Two slanted joints of a robot's wrist must turn against each other at equal speed, and each carries one of these parts. The joints' axes stand 70° from a straight line and meet 71.8 mm in front of each housing's face. Measured from that face, a bearing's outer ring of 166 mm diameter stands 3 mm proud, with a 0.5 mm shim on it, and must be clamped. Twelve M3 threads lie on a 177.4 mm circle. A lip seal runs on 185 mm diameter, from 0.5 to 4 mm up. The room is 186.4 mm across up to 7.2 mm, then 153 to 173 mm up to 19.5 mm. Torque peaks at 100 N m, in grease. 800 a year.

Equal speeds with crossing axes call for two equal bevel gears, so one part serves both joints. I give it 70 teeth of module 2.4, which puts the teeth just inside the screws. At 100 N m they carry about 1.2 kN.

The ring also does the bearing's and the seal's work. Its seat centres on the 166 mm bearing ring, and a ledge presses on the shim. The outer face stays 0.2 mm clear of the housing, so the screws clamp the bearing and not the casting. This gap opens on the outer side of the lip seal, so it is filled with flange sealant, and the screws go in with sealant too, or grease would creep out behind the ring. The rim is the seal's track, with a small cone to lead the lip on.

Twelve countersunk M3 screws share the torque at 94 N each. Their 6.8 mm sinks fill the band between teeth and rim and leave hardly any edge, which needs care in drilling.

It is turned from 42CrMo4 hollow bar. Teeth are milled, teeth and rim induction hardened, and seat and track ground.

The part in build123d (millimetres):

```python
"""Coupling ring. z runs from the housing toward the teeth, and the housing's face lies at z = -1."""

import math
from dataclasses import dataclass
from build123d import *

SHOULDER_HEIGHT, SHOULDER_OFFSET = 820, 50
ARM_LENGTH, FOREARM_LENGTH, WRIST_LENGTH = 1100, 1170, 300
OBLIQUE, OBLIQUE_AT = 35, 92  # slant of the two oblique axes, and where they cross the centre line, from either end
WRIST_MIDDLE = WRIST_LENGTH / 2
WEDGE_APEX = (WRIST_MIDDLE - OBLIQUE_AT) / math.cos(math.radians(OBLIQUE))  # where the oblique axes meet
SWIVEL, LEAN_BACK, DROOP, WRIST_ROLL = 23, 18, 21.2, -10
FLOOR = Location()
TURRET = Rot(0, 0, SWIVEL)
ARM = TURRET * Pos(0, -SHOULDER_OFFSET, SHOULDER_HEIGHT) * Rot(-LEAN_BACK, 0, 0)
FOREARM = ARM * Pos(0, 0, ARM_LENGTH) * Rot(LEAN_BACK + 90 + DROOP, 0, 0)
WRIST_MOUNT = Pos(0, 0, FOREARM_LENGTH)
WRIST = FOREARM * WRIST_MOUNT * Rot(0, 0, WRIST_ROLL)
HAND = WRIST * Pos(0, 0, WRIST_LENGTH) * Rot(0, 180, 0)  # the wrist, seen from its flange
SLANT = Pos(0, 0, OBLIQUE_AT) * Rot(OBLIQUE, 0, 0)  # an oblique joint, z toward the point where the two axes meet
FLIP = Rot(180, 0, 0)
CLAMP_GAP, SHIM = 0.2, 0.5
JOINT_FACE = -1
JOINT_BEARING = (75, 83, 8)
JOINT_BEARING_AT = -6
JOINT_SEAL = (92.5, 95, 3.5)
BEVEL_MODULE, BEVEL_FACE, BEVEL_BACKLASH = 2.4, 6.5, 0.04
METRIC = {3: (0.5, 3.4, 6.5, 5.5, 2.5), 4: (0.7, 4.5, 8, 7, 3), 5: (0.8, 5.5, 10, 8.5, 4), 6: (1, 6.6, 11, 10, 5), 8: (1.25, 9, 15, 13, 6),
          10: (1.5, 11, 18, 16, 8), 12: (1.75, 13.5, 20, 18, 10), 16: (2, 17.5, 26, 24, 14), 24: (3, 26, 50, 36, 19)}


def polar(radius, angle):
    return radius * math.cos(math.radians(angle)), radius * math.sin(math.radians(angle))


def neighbours(items):
    return zip(items[-1:] + items[:-1], items, items[1:] + items[:1])


def chamfered(profile):
    """The plain corners (r, z) of a profile whose corners may name a chamfer: (r, z, chamfer)."""
    points = []
    for before, corner, after in neighbours(profile):
        if len(corner) == 2:
            points.append(tuple(corner))
            continue
        for other in (before, after):
            share = corner[2] / math.dist(corner[:2], other[:2])
            points.append(tuple(corner[k] + (other[k] - corner[k]) * share for k in (0, 1)))
    return points


def half_section(profile):
    """The half section of a round piece, ready to revolve about z."""
    return Face(Wire.make_polygon([(r, 0, z) for r, z in chamfered(profile)]))


def turned(profile, at=FLOOR, mode=Mode.ADD):
    """Revolves a profile about the z of a frame."""
    return revolve(at * half_section(profile), at.z_axis, mode=mode)


def seen_from(frame, place):
    return frame.inverse() * place


def circle_of(radius, count, z=0, start=0, flip=False):
    """Places on a bolt circle, facing +z, or -z if flipped."""
    return [Pos(*polar(radius, start + 360 * k / count), z) * (FLIP if flip else FLOOR) for k in range(count)]


@dataclass
class Holes:
    """Like holes. Each place lies on the face, with z out of the metal."""

    places: list
    d: float
    depth: float
    flat: bool = False
    pointed: bool = False
    reamed: bool = False
    sink: float = 0
    tap: int = 0
    tap_depth: float = 0
    pitch: float = 0

    @property
    def drilled(self):
        return round(self.d - (0.2 if self.d <= 13 else 0.5), 1) if self.reamed else round(self.d, 2)


def tapped(places, size, depth, through=False, pitch=None):
    pitch = pitch or METRIC[size][0]
    return Holes(places, round(size - pitch, 1), depth if through else round(depth + 2 * pitch, 1), tap=size, tap_depth=depth, pitch=pitch)


def drill(hole_sets):
    """Cuts holes, with their threads and countersinks, into the piece that is being built."""
    cutters = []
    for holes in hole_sets:
        r = holes.d / 2
        mouth = [(r, 0)]
        if holes.sink:
            mouth = [(r, r - holes.sink / 2), (holes.sink / 2, 0)]
        if holes.tap:
            mouth = [(r, -holes.tap_depth), (holes.tap / 2, -holes.tap_depth), (holes.tap / 2, 0)]
        ledge = [(holes.drilled / 2, -holes.depth)] * (holes.pointed and holes.reamed)
        floor = [(0, -holes.depth - 0.3 * holes.drilled * holes.pointed), *ledge, (r, -holes.depth)]
        profile = floor[:1] + mouth[1:] if holes.tap_depth == holes.depth else floor + mouth
        cutter = Solid.revolve(half_section(profile + [(0, 0)]), 360, Axis.Z)
        cutters += [place * cutter for place in holes.places]
    if cutters:
        add(cutters, clean=False, mode=Mode.SUBTRACT)


@dataclass(eq=False)
class Screws:
    """A set of like screws. Each place is the seat of a head; grip is the way from there to the tapped face. A washer is (bore, outside, thickness)."""

    body: str
    frame: Location
    places: list
    d: int
    length: float
    grip: float
    standard: str = "ISO4762"
    washer: tuple = ()

    @property
    def name(self):
        kind = {"ISO4762": "Cap", "ISO7380": "Button", "ISO10642": "Countersunk", "ISO4026": "Set"}[self.standard]
        return f"{kind} screw M{self.d}x{self.length}"

    def at(self, frame=FLOOR, down=0):
        return [seen_from(frame, self.frame * place * Pos(0, 0, -down)) for place in self.places]

    def through(self, frame, start=0, end=None):
        sink = round(2.24 * self.d + 0.05, 1) if self.standard == "ISO10642" else 0
        return Holes(self.at(frame, start), METRIC[self.d][1], (end or self.grip) - start, sink=sink)

    def recess(self, frame, depth):
        d, deeper = (self.washer[1] + 1, self.washer[2]) if self.washer else (METRIC[self.d][2], 0)
        return Holes(self.at(frame, -depth), d, depth + deeper, flat=True)

    def threads(self, frame, through=0):
        depth = through or math.ceil(self.length - self.grip + 1.5 * METRIC[self.d][0])
        return tapped(self.at(frame, self.grip), self.d, depth, bool(through))


PRESSURE = math.radians(20)


def half_tooth(radius, module, teeth, backlash):
    """Half the angle that an involute tooth takes at a radius."""
    pitch = module * teeth / 2
    roll = math.acos(min(pitch * math.cos(PRESSURE) / radius, 1))
    return (math.pi * module / 2 - backlash) / (2 * pitch) + math.tan(PRESSURE) - PRESSURE - math.tan(roll) + roll


@dataclass(frozen=True)
class Bevel:
    """Straight stub teeth of a bevel gear about z. The teeth face +z (way 1) or -z (way -1)."""

    teeth: int
    mate: int
    bend: float  # angle by which the two axes part from a straight line
    apex: float
    way: int
    first_gap: float

    @property
    def cone(self):
        shafts = math.radians(180 - self.bend)
        return math.atan2(math.sin(shafts), self.mate / self.teeth + math.cos(shafts))

    @property
    def heel(self):
        return BEVEL_MODULE * self.teeth / 2 / math.sin(self.cone)

    def point(self, inward, height):
        """(r, z) so far in from the heel, and so many modules above the pitch cone."""
        share, up = 1 - inward / self.heel, height * BEVEL_MODULE
        r, z = self.heel * math.sin(self.cone) + up * math.cos(self.cone), up * math.sin(self.cone) - self.heel * math.cos(self.cone)
        return round(r * share, 3), round(self.apex + self.way * z * share, 3)

    def flank(self, inward):
        """The flank on +y of a gap on +x, from root to tip: an involute, or a straight line where the pitch cone's half angle is 90 degrees or more."""
        virtual = self.teeth / max(math.cos(self.cone), 0.01)
        points = []
        for height in (-1, 0, 0.9):
            radius = BEVEL_MODULE * (virtual / 2 + height)
            half_gap = radius * (math.pi / virtual - half_tooth(radius, BEVEL_MODULE, virtual, BEVEL_BACKLASH / 2))
            r, z = self.point(inward, height)
            points.append(Vector(*polar(r, math.degrees(half_gap * (1 - inward / self.heel) / r)), z))
        return Edge.make_three_point_arc(*points) if self.cone < math.pi / 2 else Edge.make_line(points[0], points[-1])


def cut_teeth(gear):
    ends = []
    for inward in (-5, BEVEL_FACE + 1.5):
        left = gear.flank(inward)
        right = left.mirror(Plane.XZ)
        ends.append(Wire([left, Edge.make_line(left @ 1, right @ 1), right, Edge.make_line(right @ 0, left @ 0)]))
    with PolarLocations(0, gear.teeth, gear.first_gap):
        add(Solid.make_loft(ends, ruled=True), clean=False, mode=Mode.SUBTRACT)


COUPLING_BEVEL = Bevel(70, 70, 2 * OBLIQUE, WEDGE_APEX, 1, 90 + 90 / 70)
JOINT_1, JOINT_2 = WRIST * SLANT, HAND * SLANT
COUPLING_SCREWS = [Screws(body, joint, circle_of(88.7, 12, 5.5, 15), 3, 16, 5.5 - JOINT_FACE, "ISO10642") for body, joint in (("inner housing", JOINT_1), ("outer housing", JOINT_2))]
JOINT_SHOULDER = JOINT_BEARING_AT + JOINT_BEARING[2]


def crown(gear):
    """Heel and toe of a bevel gear's tip cone, and the foot of its toe."""
    return [gear.point(0, 0.8), gear.point(BEVEL_FACE, 0.8), gear.point(BEVEL_FACE, -1.2)]


COUPLING_BORE, COUPLING_SEAT, COUPLING_LEDGE = crown(COUPLING_BEVEL)[2][0], JOINT_BEARING[1] + 0.02, JOINT_SHOULDER + SHIM
COUPLING_RING_PROFILE = [(COUPLING_SEAT, JOINT_FACE + CLAMP_GAP, 0.3), (JOINT_SEAL[0], JOINT_FACE + CLAMP_GAP), (JOINT_SEAL[0], 4.5), (JOINT_SEAL[0] - 0.35, 5.5),
                         (crown(COUPLING_BEVEL)[0][0], 5.5), *crown(COUPLING_BEVEL),
                         (COUPLING_BORE, COUPLING_LEDGE + 0.6), (80, COUPLING_LEDGE + 0.6), (80.6, COUPLING_LEDGE), (COUPLING_SEAT, COUPLING_LEDGE)]
COUPLING_RING_HOLES = [COUPLING_SCREWS[0].through(JOINT_1)]
profile = COUPLING_RING_PROFILE
gears = [COUPLING_BEVEL]
holes = COUPLING_RING_HOLES

with BuildPart() as piece:
    turned(profile)
    for gear in gears:
        cut_teeth(gear)
    drill(holes)

result = piece.part
```
